Each knob of a hob also works an ignition switch beside its spindle. This piece rides on the spindle and presses the switch. Heights are measured down from the spindle's shoulder.

- Spindle: 6 mm above the shoulder; a 5 mm retaining clip leaves 1 mm between shoulder and clip. It sinks 4.5 mm and turns 160°.
- Switch button: 3 mm across, 13 mm from the axis, top 17 mm down. It must be pressed 2 mm at full stroke.
- Fixed neck around the spindle: top 5.5 mm down, 10.1 mm across there and 10.7 mm at its foot, 19.75 mm down, where it meets an 18.4 mm collar.
- Rubber seal against spills: lip bore 13.5 mm, 12 mm down; it needs a smooth, round surface at every position.
- Free space outside: 31 mm across.
- Mains switch close by; warm surroundings.
- 240,000 a year.

The button stands beside the neck but the spindle emerges only above it, so the piece has to reach down over the neck. It takes the form of a top hat, injection moulded in PBT-GF30, which insulates and stays stiff when warm.

The crown is 1 mm thick with a 6.1 mm bore and is held between shoulder and clip. The sleeve is 13.8 mm outside, tapering to 13.5 mm at the top, and gives the seal a smooth track. At full press it clears the neck by nearly 0.5 mm at the side and 1 mm at the top, and the collar by 0.75 mm.

The brim lies 14.5 mm below the shoulder, so it meets the button after 2.5 mm and presses it for the last 2 mm. It is 28 mm across and 1.2 mm thick. It is a full disc because the spindle turns while the switch stands still. The gate sits under the brim, away from the seal.

The model, in CadQuery:

```python
"""Striker washer. A top hat over the fixed neck: its brim presses the switch, and the spindle seal runs on its sleeve.
Z points up, and the spindle's shoulder lies at z = 75 with the knob released."""

import cadquery as cq

STROKE = 4.5
NECK_TOP = 69.5
SHOULDER_Z = NECK_TOP + STROKE + 1
STRIKER_D = 28
STRIKER_Z = 60.5
STRIKER_BORE = 6.1
STRIKER_T = 1
SLEEVE_D = 13.8


r, brim, top = SLEEVE_D / 2, STRIKER_Z + 1.2, SHOULDER_Z + STRIKER_T

result = (
    cq.Workplane("XZ")
    .polyline([
        (r - 1.1, STRIKER_Z),
        (STRIKER_D / 2, STRIKER_Z),
        (STRIKER_D / 2, brim),
        (r, brim),
        (r - 0.15, top),
        (STRIKER_BORE / 2, top),
        (STRIKER_BORE / 2, SHOULDER_Z),
        (r - 1.3, SHOULDER_Z),
    ])
    .close()
    .revolve(360, (0, 0), (0, 1))
    .edges("%CIRCLE").filter(lambda e: abs(e.radius() - r) < 1e-3).fillet(0.4)
    .edges("%CIRCLE").filter(lambda e: abs(e.radius() - (r - 0.15)) < 1e-3).fillet(0.8)
    .edges("%CIRCLE").filter(lambda e: abs(e.radius() - (r - 1.3)) < 1e-3).fillet(0.4)
)
```
